- Carries the knee of a powered prosthesis and turns its angle sensor.
- Datum: the middle of the fork, measured along the axle.
- The fork is 60 mm wide overall. Its 6.5 mm ears hold plain bushes of 12 mm bore, with 1 mm flanges inside.
- The hub between them is 44.75 mm wide with an 11.98 mm bore, and must turn with the axle. An M4 thread enters it radially, 18.5 mm toward the inner side.
- On the outer ear sits a spacer 3.8 mm thick with a 19.5 mm bore, then a 1 mm board with a 5 mm hole. The sensor's rotor lies 35 to 37 mm from the datum and has a 4 mm D hole, flat 1.5 mm from centre, on the side from which the M4 thread enters the hub.
- Load: 3.3 kN across the axle, through 120 degrees of swing.
- Dry use with sweat; five a year.

The axle must be fast in the hub and free in the bushes, so it has two diameters. A 12.00 mm land, 44.2 mm long, is 0.02 mm tight in the hub. The journals are 11.96 mm. A flat 0.5 mm deep takes the hub's set screw and clocks the D-shaped stub that drives the sensor.

Sweat and sliding call for 420 stainless, turned, hardened and ground. A 1 mm relief under the head lets the wheel run out.

Each end carries 1.65 kN about 4 mm outside the hub. That is some 7 Nm, or under 50 MPa, even with a 7.5 mm bore that saves weight. At full diameter the bore stops 4 mm short of the outer ear's face, so the clip groove and stub stay on solid steel.

A 16 mm head on the inner side and a clip in a 9 mm groove on the outer keep the axle in. Each stands 0.3 mm clear of the fork, and the clip lies inside the spacer.

CAD program (build123d, mm):

```python
"""Knee axle."""

import math
from dataclasses import dataclass
from build123d import *

UP = (0, 0, 1)
RUN = 0.04
LEAD_IN = 0.4
DRILL_POINT, REAM_STOCK, REAM_SHORT = 140, 0.1, 0.6


@dataclass
class Holes:
    """Like holes: each mouth with its direction, the drill or reamer, the depth at full size, tap and countersink."""
    mouths: list
    d: float
    depth: float
    tap: float = 0
    tap_depth: float = 0
    sink: float = 0
    reamed: bool = False
    flat: bool = False


AXLE_D, AXLE_HEAD_D, HEAD_T, HEAD_GAP, AXLE_FLAT, AXLE_FLAT_W, AXLE_SHORT = 12, 16, 1.5, 0.3, 0.5, 7, 0.4
AXLE_BORE, AXLE_BORE_SHORT = 7.5, 4
STUB_D, STUB_FLAT, STUB_L = 4, 1.5, 3.6  # the potentiometer's D hole
EAR_T = 6.5
UNDERCUT_W, UNDERCUT_DEPTH = 1, 0.3  # round, under each hardened head
BUSH_WALL = 1  # ISO 3547 flanged bushes, lined with PTFE; the flanges take the side thrust
CRANK_W = 42
AXLE_CLIP = (9, 18.5, 1.1)
GROOVE_PLAY = 0.05
SPACER_T = 3.8
FRAME_W = 60
KNEE_SET_X = 18.5


def half_section(points):
    """A sketch of (radius, z) points, to be revolved about z."""
    with BuildSketch(Plane.XZ) as section:
        Polygon(*points, align=None)
    return section.sketch


def drill(*groups):
    """Cuts groups of holes in the part that is being built."""
    for holes in groups:
        r, mouth = holes.d / 2, (holes.tap or holes.d) / 2
        wall = [(holes.sink / 2, 0), (mouth, holes.sink / 2 - mouth)] if holes.sink else [(mouth, 0)]
        if holes.tap:
            wall += [(mouth, holes.tap_depth), (r, holes.tap_depth)]
        wall.append((r, holes.depth))
        if holes.reamed and not holes.flat:
            wall += [(r - REAM_STOCK, holes.depth), (r - REAM_STOCK, holes.depth + REAM_SHORT)]
        point = 0 if holes.flat else wall[-1][0] / math.tan(math.radians(DRILL_POINT / 2))
        tool = revolve(half_section([(0, 0), *wall, (0, wall[-1][1] + point)]), Axis.Z, mode=Mode.PRIVATE)
        with Locations(*[Plane(place, z_dir=way).location for place, way in holes.mouths]):
            add(tool, mode=Mode.SUBTRACT)


def axle_outline(width):
    """z = 0 lies under the head."""
    r, stub, end = (AXLE_D - RUN) / 2, (STUB_D - RUN) / 2, width + SPACER_T - AXLE_SHORT
    return [(0, -HEAD_T), (AXLE_HEAD_D / 2 - LEAD_IN, -HEAD_T), (AXLE_HEAD_D / 2, LEAD_IN - HEAD_T), (AXLE_HEAD_D / 2, 0), (r, 0), (r, end - 2 * LEAD_IN),
            (r - LEAD_IN, end), (stub, end), (stub, end + STUB_L - LEAD_IN), (stub - LEAD_IN, end + STUB_L), (0, end + STUB_L)]


def undercut(d):
    """Cuts the grinding relief under the head of the pin that is being built."""
    with BuildSketch(Plane.XZ) as relief, Locations(((d - RUN) / 2 - UNDERCUT_DEPTH + UNDERCUT_W, UNDERCUT_W / 2)):
        SlotOverall(2 * UNDERCUT_W, UNDERCUT_W)
    revolve(relief.sketch, Axis.Z, mode=Mode.SUBTRACT)


def clip_groove(clip, start):
    """The groove's diameter and its ends."""
    return clip[0], (start, start + clip[2] + GROOVE_PLAY)


def cut_groove(d, ends):
    with BuildSketch(Plane.XY.offset(ends[0])) as groove:
        Circle(d)
        Circle(d / 2, mode=Mode.SUBTRACT)
    extrude(groove.sketch, amount=ends[1] - ends[0], mode=Mode.SUBTRACT)


def axle_groove(width):
    return clip_groove(AXLE_CLIP, width + HEAD_GAP)


def axle_land(width):
    """The ends of the stretch that is tight in the hub, between the bushes."""
    journal = EAR_T + BUSH_WALL + LEAD_IN
    return HEAD_GAP + journal, width - journal


def axle_bore(width):
    return Holes([((0, 0, -HEAD_T), UP)], AXLE_BORE, HEAD_T + width - AXLE_BORE_SHORT)


def axle(width, flat_at):
    """Pressed into the hub, clocked by the set screw, and shut in between its head and a clip."""
    land = axle_land(width)
    with BuildPart() as shaft:
        revolve(half_section(axle_outline(width)), Axis.Z)
        with BuildSketch(Plane.XY.offset(land[0])):
            Circle(AXLE_D / 2)
        extrude(amount=land[1] - land[0])
        undercut(AXLE_D)
        cut_groove(*axle_groove(width))
        drill(axle_bore(width))
        with Locations((AXLE_D / 2 - AXLE_FLAT, 0, flat_at)):  # for the set screw
            Box(AXLE_D, AXLE_D, AXLE_FLAT_W, align=(Align.MIN, Align.CENTER, Align.CENTER), mode=Mode.SUBTRACT)
        with Locations((STUB_FLAT - RUN / 2, 0, width + SPACER_T)):  # turns the potentiometer
            Box(STUB_D, STUB_D, STUB_L, align=(Align.MIN, Align.CENTER, Align.MIN), mode=Mode.SUBTRACT)
    return shaft.part


KNEE_AXLE, ANKLE_AXLE = [(width + HEAD_GAP, width / 2 + HEAD_GAP - x) for width, x in ((FRAME_W, KNEE_SET_X), (CRANK_W, 0))]

result = axle(*KNEE_AXLE)
```
